Two of these shafts in every robot wrist, 4,000 a year, carry a mitre gear at one end and a spur gear at the other. From the mitre pair's apex, the mitre gear's 9.988 mm bore runs from 14.7 to 27.5 mm with a 0.5 mm shim behind it, ball bearings of 12 × 24 × 6 sit at 28 to 34 and 62 to 68 mm, and the spur gear's 9.988 mm bore runs from 68 to 82 mm. Between the bearings the housing's bore is 21 mm. Peak torque is 11 N m, reversing, at up to 3,100 rpm in grease, and the mitre teeth push sideways with 700 N about 16 mm from the apex.

Both gears overhang their bearings, so the shaft is thickest in the middle and steps down outward, and everything slides on from its own end. The steps are 10, 12, 15, 12 and 10 mm over a length of 68 mm. The 15 mm part meets only the bearings' inner rings and clears the housing by 3 mm.

The gear seats are ground to 10.012 mm, 0.024 mm over the gears' bores, for a firm press, and each has a keyseat 3 mm wide, 10 long and 1.8 deep. There the shaft is weakest: counted as an 8.2 mm round, 11 N m makes about 100 MPa of shear. At the step beside the first bearing, 700 N at 12 mm adds some 90 MPa of bending. That asks for 42CrMo4 rather than plain steel.

It is turned from bright bar, with both ends ground. The teeth are on separate gears, so the mitre gear can be shimmed.

The model, in build123d:

```python
"""Cross shaft."""

from math import acos, cos, degrees, pi, radians, sin, tan
from typing import NamedTuple
from build123d import *

X, Y, Z = Vector(1, 0, 0), Vector(0, 1, 0), Vector(0, 0, 1)


def top(z, x=0, y=0):
    return Plane((x, y, z), X, Z)  # points on it are (x, y)


def front(x, y=0, z=0):
    return Plane((x, y, z), Y, X)  # (y, z)


def polar(radius, angle):
    return radius * cos(radians(angle)), radius * sin(radians(angle))


def oblong(width, height, u=0, v=0):
    return [(u + i * width / 2, v + j * height / 2) for i, j in ((-1, -1), (1, -1), (1, 1), (-1, 1))]


class Turned(NamedTuple):
    """A piece of revolution: from start, steps of (diameter, up to z)."""
    start: float
    outside: list
    inside: list = []
    edge: float = 0.5
    groove: tuple = ()  # diameter of the face that it is cut in and of its root, from z, to z
    ramp: tuple = ()  # a cone that ends one outer step: that step's end, the small diameter, the angle to the axis


PRESS = 0.012
KEY = 3
KEY_LENGTH = 10
KEYSEAT = 1.8
CROSS_SHAFT = Turned(14, [(10 + PRESS, 28), (12, 34), (15, 62), (12, 68), (10 + PRESS, 82)], [], 0.3)
CROSS_KEYS = (21, 75)


def anticlockwise(corners):
    area = sum(a[0] * b[1] - a[1] * b[0] for a, b in zip(corners, [*corners[1:], corners[0]]))
    return list(corners) if area > 0 else list(reversed(corners))


def outline(corners, radius=0):
    with BuildSketch(mode=Mode.PRIVATE) as sketch:
        Polygon(*anticlockwise(corners), align=None)
        if radius:
            fillet(sketch.vertices(), radius)
    return sketch.sketch


def pad(on, sketch, height, taper=0, mode=Mode.ADD):
    extrude(on * sketch, height, taper=taper, mode=mode)


def spindle(points, on=Plane.XY, radius=0):
    """The solid that an outline of (radius, z) sweeps about the plane's normal."""
    face = Face(Wire.make_polygon([(r, 0, z) for r, z in points]))
    if radius:
        face = face.fillet_2d(radius, [v for v in face.vertices() if v.X > 0])
    return Solid.revolve(on * face, 360, Axis(on.origin, on.z_dir))


def ramp_line(d, end, small, angle):
    return [(d / 2, end - (d - small) / 2 / tan(radians(angle))), (small / 2, end)]


def contour(piece, inner=False):
    """One side of a turned piece as (radius, z), with its outer corners chamfered."""
    steps, way = (piece.inside, -1) if inner else (piece.outside, 1)
    points, z = [], piece.start
    for k, (d, end) in enumerate(steps):
        r, edge = d / 2, piece.edge
        broken = [d > 0 and (not 0 <= j < len(steps) or way * (d - steps[j][0]) > 3 * edge) for j in (k - 1, k + 1)]
        points += [(r - way * edge, z), (r, z + edge)] if broken[0] else [(r, z)]
        if not inner and piece.ramp[:1] == (end,):
            points += ramp_line(d, *piece.ramp)
        else:
            points += [(r, end - edge), (r - way * edge, end)] if broken[1] else [(r, end)]
        z = end
    return list(dict.fromkeys(points)) or [(0, piece.start), (0, piece.outside[-1][1])]


def groove(outer, root, start, end):
    add(spindle(oblong(outer - root, end - start, outer / 2, (start + end) / 2)), mode=Mode.SUBTRACT)


def turn(piece):
    revolve(Plane.XZ * outline([*contour(piece), *reversed(contour(piece, True))]), Axis.Z)
    if piece.groove:
        groove(*piece.groove)


def key_shape(length, width):
    with BuildSketch(mode=Mode.PRIVATE) as sketch:
        SlotOverall(length, width, rotation=90)
    return sketch.sketch


def keyseat_floor(d, z):
    return front(d / 2 - KEYSEAT, 0, z)


def half_tooth(module, teeth, radius, play):
    """Half the angle that an involute tooth of 20 degrees spans at a radius."""
    base = module * teeth / 2 * cos(radians(20))
    roll = acos(min(base / radius, 1))
    return degrees((pi / 2 - play / module) / teeth + tan(radians(20)) - radians(20) - tan(roll) + roll)


def toothed(m, n, play):
    """The outline of n teeth of module m."""
    root, tip = m * (n / 2 - 1.25), m * (n / 2 + 1)
    radii = [root + 0.3 * m + (tip - root - 0.3 * m) * k / 5 for k in range(6)]
    flank = [polar(r, -half_tooth(m, n, r, play)) for r in radii]
    foot = half_tooth(m, n, radii[0], play) + degrees(0.25 * m / root)
    with BuildLine(mode=Mode.PRIVATE) as tooth:
        side = Spline(*flank)
        TangentArc(flank[0], polar(root, -foot), tangent=-(side % 0))
        mirror(about=Plane.XZ)
        ThreePointArc(flank[-1], (tip, 0), (flank[-1][0], -flank[-1][1]))
        ThreePointArc(polar(root, foot), polar(root, 180 / n), polar(root, 360 / n - foot))
    rim = Face(Wire([Rot(0, 0, 360 * k / n) * edge for k in range(n) for edge in tooth.edges()]))
    return rim if rim.normal_at().Z > 0 else -rim


shaft = CROSS_SHAFT
keys = CROSS_KEYS
coupling = None

with BuildPart() as part:
    turn(shaft)
    if coupling:
        with BuildSketch(top(coupling.face[0] - 1)):
            Circle(coupling.bore)
            add(toothed(coupling.module, coupling.teeth, 0), mode=Mode.SUBTRACT)
        extrude(amount=coupling.face[1] - coupling.face[0] + 2, mode=Mode.SUBTRACT)
    for z in keys:
        pad(keyseat_floor(round(shaft.outside[0][0]), z), key_shape(KEY_LENGTH, KEY), KEY, mode=Mode.SUBTRACT)

result = part.part
```
